- Lower body of the swivelling drum that carries a robotic thumb and its bend motor. Datum: swivel axis; heights from the hand's underside; thumb toward +x.
- Below: a 24 mm plate at z 45.2, with a recess 14 mm across, 0.8 deep. Above: a 2.5 mm plate on z 58 with a 14.2 mm hole, then an upper drum with the same recess.
- Three M2 tie screws pass at radius 9, at 75°, 180° and 285°.
- Gearmotor, 12 mm, on the axis, face down at z 54.5; 5 mm pilot, M1.6 threads 9.5 apart along y.
- Under it a worm, 8.2 mm across; its upper bush is 5 mm, with a 0.8 mm flange.
- Worm wheel, 13.8 x 4 mm, and spool, 8.4 x 10.4 mm, on a cross axis at x 9.5, z 48.4.
- Thumb carrier, 14.6 mm wide, bolts on at x 9.5 with M2 at y ±5.4, z 55.8; below z 51.2 it reaches in to x 6.8.
- Room: 25 mm bore. Load: 1.2 N m. 100 a year.

Motor, worm and both neighbouring drum parts must share one axis. The part is therefore turned from 6061-T6, with both 13.97 mm spigots, the 12.2 mm motor bore and the 5 mm centre hole cut in one chucking. That hole centres the motor's pilot and the worm's bush; the bore only clears the motor, by 0.1 mm all round. The upper spigot is 3.2 mm tall, to pass the plate and still enter the upper drum.

Across the inside stands a 2.6 mm web. The motor bolts to its top, and the worm's bush sits in its 5 mm centre hole. Screw-head pockets leave 1.5 mm of web under the motor. The chamber below is 12.8 mm wide, so that the screw heads, which reach 6.25 mm from the axis, go in.

Milling then adds the flat at x 9.5, where the carrier bolts to two M2 threads 4.7 mm deep. Three stepped pockets in this flat take the carrier's ears, the spool and the wheel. Spool and wheel run clear. The ears' pocket goes to x 6.6, 0.2 mm deeper than the ears: if it ended at x 6.8, just where they do, the carrier might stand on its ears and not on the flat. The outside stays at 24 mm, 0.5 mm inside its bore, and is anodised black.

CAD program (CadQuery, mm):

```python
"""Lower drum."""

import math
import cadquery as cq

GLUE = 0.1
SIDE_PLAY = 0.2
RUN = 0.03
MOTOR_PILOT = 5
MOTOR_HOLES = 9.5
BRACKET_WALL = 1.5
DRUM_D, PLATE_T, DRUM_FOOT, DRUM_WAIST, DRUM_TOP = 24, 2.5, 45.2, 58, 74.3
DRUM_FLAT, DRUM_BORE, CHAMBER_D, DRUM_WEB = 9.5, 12.2, 12.8, (51.9, 54.5)
SPIGOT_D = 14
SPIGOT = 0.7
TIE_R = 9
TIE_ANGLES = (75, 180, 285)
CARRIER_W = 14.6
CARRIER_SCREWS = (5.4, 55.8)
CARRIER_EAR = (6.8, 51.2)
CARRIER_THREAD = 4.7
WHEEL_TEETH = 20
BEND_MODULE = 0.6
BEND_WORM_D = 7
SPOOL_Z = 48.4
SPOOL_ROOM, WHEEL_SLOT, WHEEL_ROOM, MILL_R = 5.3, 5, 6.3, 1.5
AXLE_AT = ((BEND_MODULE * WHEEL_TEETH + BEND_WORM_D) / 2, SPOOL_Z)
HEAD_ROOM = 3.2
THREADS = {1.6: (0.35, 1.8, 3, 1.5), 2: (0.4, 2.2, 3.8, 1.5), 2.5: (0.45, 2.9, 4.5, 2), 3: (0.5, 3.4, 5.5, 2.5)}
LEAD_IN = 0.2


def polar(radius, angle):
    return radius * math.cos(math.radians(angle)), radius * math.sin(math.radians(angle))


def post(z, d, length, points=((0, 0),)):
    """Upright cylinders from height z; a negative length goes down."""
    return cq.Workplane("XY", origin=(0, 0, z)).pushPoints(points).circle(d / 2).extrude(length)


def tapped(points, x, z, d, depth):
    """Blind threads along -X, with the tap drill's run-out below them."""
    pitch = THREADS[d][0]
    plane = cq.Workplane("YZ", origin=(x, 0, z)).pushPoints(points)
    thread = plane.circle(d / 2).extrude(-depth)
    drill = (
        cq.Workplane("YZ", origin=(x, 0, z))
        .pushPoints(points)
        .circle((d - pitch) / 2)
        .extrude(-(depth + 2 * pitch))
    )
    return thread.union(drill)


TIES = [polar(TIE_R, angle) for angle in TIE_ANGLES]
DRUM_MOTOR_SCREWS = [polar(MOTOR_HOLES / 2, angle) for angle in (90, 270)]
DRUM_R = DRUM_D / 2
SPIGOT_R = (SPIGOT_D - RUN) / 2
UPPER_FOOT = DRUM_WAIST + PLATE_T
LOWER_DRUM = [
    (0, DRUM_FOOT - SPIGOT),
    (SPIGOT_R, DRUM_FOOT - SPIGOT),
    (SPIGOT_R, DRUM_FOOT),
    (DRUM_R, DRUM_FOOT),
    (DRUM_R, DRUM_WAIST - 1),
    (DRUM_R - 1, DRUM_WAIST),
    (SPIGOT_R, DRUM_WAIST),
    (SPIGOT_R, UPPER_FOOT + SPIGOT - LEAD_IN),
    (SPIGOT_R - LEAD_IN, UPPER_FOOT + SPIGOT),
    (0, UPPER_FOOT + SPIGOT),
]
# Floor, half width, top; the first clears the carrier's ears, so that the carrier seats on the flat
DRUM_POCKETS = (
    (CARRIER_EAR[0] - SIDE_PLAY, (CARRIER_W + GLUE) / 2, SPOOL_Z + SPOOL_ROOM),
    (AXLE_AT[0] - SPOOL_ROOM, SPOOL_ROOM + SIDE_PLAY, SPOOL_Z + SPOOL_ROOM),
    (MOTOR_PILOT / 2 + 0.8, WHEEL_SLOT / 2, SPOOL_Z + WHEEL_ROOM + MILL_R),
)

carrier_flat = (
    cq.Workplane("XY")
    .box(DRUM_D - DRUM_FLAT, DRUM_D, DRUM_TOP, centered=(False, True, False))
    .translate((DRUM_FLAT, 0, 0))
)

piece = (
    cq.Workplane("XZ")
    .polyline(LOWER_DRUM)
    .close()
    .revolve(360, (0, 0), (0, 1))
    .cut(post(DRUM_WEB[0], CHAMBER_D, -10))
    .cut(post(DRUM_WEB[1], DRUM_BORE, 10))
    .cut(post(DRUM_FOOT, MOTOR_PILOT, 10))
    .cut(carrier_flat)
)

for floor, half, top in DRUM_POCKETS:
    pocket = (
        cq.Workplane("XY")
        .box(DRUM_R, 2 * half, top, centered=(False, True, False))
        .edges("|X and >Z")
        .fillet(MILL_R)
        .translate((floor, 0, 0))
    )
    piece = piece.cut(pocket)

piece = (
    piece
    .cut(post(DRUM_FOOT, THREADS[1.6][1], 10, DRUM_MOTOR_SCREWS))
    .cut(post(DRUM_WEB[1] - BRACKET_WALL, HEAD_ROOM, -2, DRUM_MOTOR_SCREWS))
    .cut(post(DRUM_FOOT, THREADS[2][1], 20, TIES))
    .cut(tapped([(-CARRIER_SCREWS[0], 0), (CARRIER_SCREWS[0], 0)], DRUM_FLAT, CARRIER_SCREWS[1], 2, CARRIER_THREAD))
)

result = piece
```
